This housing holds the azimuth drive of an antenna pointer. Take z from the pointer's underside.

- z = 74: a foot 158.75 mm across, with a 135.8 mm spigot 3 mm high and sixteen M5 screws on 146 mm, first at 11.25 degrees.
- z = 144, from below: motor case, 68 mm spigot 6 mm high, 101 mm flange, six M4 on 91 mm, first at 30 degrees.
- z = 156, from above: reducer ring, 85 mm across, six M4 on 75 mm, first at 0.
- z = 196 to 212: crossed-roller bearing, 120 mm outside, clamped by a retainer 146 mm across and 8 mm thick with eight M4 on 134 mm, first at 22.5 degrees. Top at z = 220.
- Beside the reducer: a home switch 11 mm wide at 49 mm radius, 180 degrees, two M3 at ±9.5 mm, with a lead going down.

Overturning moment 25 N m, reducer torque 25 N m peak. Five a year.

Motor, reducer and bearing must share one axis, so their seats are turned in one body of 6061-T6 bar. At five a year a casting pattern would not pay.

A 16 mm web at z = 144 divides the body. Its 68 mm bore centres the motor from below, and an 85 mm recess, 4 mm deep, centres the reducer from above. The two screw circles are offset by 30 degrees, which leaves more metal between their threads. At 25 N m each reducer screw sees 25 / (6 × 0.0375) = 111 N.

Above the web the room is 114 mm wide, which lets the switch stand outside the reducer. A 6 mm hole takes its lead down.

The retainer's seat is cut 0.2 mm below the bearing's top face, so the retainer presses on the bearing and not on the housing. Below the web the wall is 11.4 mm. The M5 threads run up into it, 11 mm deep, and leave 2.5 mm of metal inside them and 3.9 mm outside.

CAD program (build123d, mm):

```python
"""Azimuth housing."""

import math
from build123d import *

G18, UNF_12, UNF_58 = 9.728, 12.7, 15.875  # G1/8 air port, 1/2-20 UNF, 5/8-18 UNF
pitch = {3: 0.5, 4: 0.7, 5: 0.8, 6: 1.0, 8: 1.25, 10: 1.5, 12: 1.75, 16: 1.5, G18: 0.907, UNF_12: 1.27, UNF_58: 1.411}
core = {3: 2.5, 4: 3.3, 5: 4.2, 6: 5.0, 8: 6.8, G18: 8.8, UNF_12: 11.5, UNF_58: 14.5}
run_out = 2  # pitches of drilled hole below a blind thread
lead_in = 0.5
nip = 0.2  # a clamped ring stands this much proud of its seat
column_d = 158.75
foot_h = 74
scallops = 16
column_pcd = 146
housing_h, housing_bore = 146, 136
web_z, web_t, web_bore, spline_recess, gear_room_d = 144, 16, 68, 4, 114
roller_d = 120
roller_w = 16
retainer_d = 146
retainer_t = 8
retainer_pcd = 134
housing_top = foot_h + housing_h
roller_z = housing_top - retainer_t - roller_w
home_r, home_angle, home_screw, home_wire = 49, 180, 9.5, (53, 205)
case_pcd = 91
lead_bush_d = 6
size25 = dict(outer=85, face=24, width=10, pcd=75, screw=4, spigot=67, cup=62, boss=40, boss_t=3, bore=20,
              cup_pcd=30, cup_screw=6, cup_screws=8, hub=26, hub_from=23, hub_to=37, shaft=19, ratio=160,
              clamp=42, clamp_bore=17, clamp_t=5, clamp_r=1.5)
ON = (Align.CENTER, Align.CENTER, Align.MIN)


def cos(angle):
    return math.cos(math.radians(angle))


def sin(angle):
    return math.sin(math.radians(angle))


def turned(point, angle):
    return (point[0] * cos(angle) - point[1] * sin(angle), point[0] * sin(angle) + point[1] * cos(angle))


def circle_of(pcd, count, start=0):
    return [turned((pcd / 2, 0), start + 360 * k / count) for k in range(count)]


def disc(d, z0, z1, mode=Mode.ADD):
    with Locations((0, 0, z0)):
        Cylinder(d / 2, z1 - z0, align=ON, mode=mode)


def bore(d, z0, z1):
    disc(d, z0, z1, Mode.SUBTRACT)


def rims(piece, *wanted):
    """The circular edges about Z, each given by its diameter and height."""
    return [e for e in piece.edges().filter_by(GeomType.CIRCLE) for d, z in wanted
            if abs(2 * e.radius - d) < 0.002 and (e.arc_center - Vector(0, 0, z)).length < 0.002]


def face_at(origin, normal):
    return Plane(origin, z_dir=normal)


def on(z, points, up=1):
    """Places on a face at height z that looks up or down."""
    return Locations(*[face_at((x, y, z), (0, 0, up)) for x, y in points])


def drilled(d, depth):
    Cylinder(d / 2, depth, align=(Align.CENTER, Align.CENTER, Align.MAX), mode=Mode.SUBTRACT)


def tapped(d, depth, drill_depth=None):
    drilled(d, depth)
    drilled(core[d], drill_depth or depth + run_out * pitch[d])


column_holes = circle_of(column_pcd, scallops, 180 / scallops)
spline_holes = circle_of(size25["pcd"], 6)
case_holes = circle_of(case_pcd, 6, 30)
retainer_holes = circle_of(retainer_pcd, 8, 22.5)
home_holes = [turned((home_r, side * home_screw), home_angle) for side in (-1, 1)]
home_wire_at = turned((home_wire[0], 0), home_wire[1])
web_top = web_z + web_t
column_thread, case_thread, retainer_thread, home_wire_d = 11, 9.5, 10, lead_bush_d
retainer_floor = housing_top - retainer_t - nip


def housing_blank():
    with BuildPart() as housing:
        disc(column_d, foot_h, housing_top)
        bore(housing_bore, foot_h, web_z)
        bore(web_bore, web_z, web_top)
        bore(size25["outer"], web_top - spline_recess, web_top)
        bore(gear_room_d, web_top, roller_z)
        bore(roller_d, roller_z, roller_z + roller_w)
        bore(retainer_d, retainer_floor, housing_top)
        chamfer(rims(housing, (column_d, foot_h), (column_d, housing_top), (housing_bore, foot_h), (web_bore, web_z),
                     (size25["outer"], web_top), (roller_d, retainer_floor), (retainer_d, housing_top)), lead_in)
    return housing.part


with BuildPart() as housing:
    add(housing_blank())
    with on(foot_h, column_holes, -1):
        tapped(5, column_thread)
    with on(web_z, case_holes, -1):
        tapped(4, case_thread)
    for d, points in ((4, spline_holes), (3, home_holes), (home_wire_d, [home_wire_at])):
        with on(web_z, points, -1):
            drilled(d, web_t)
    with on(retainer_floor, retainer_holes):
        tapped(4, retainer_thread)

result = housing.part
```
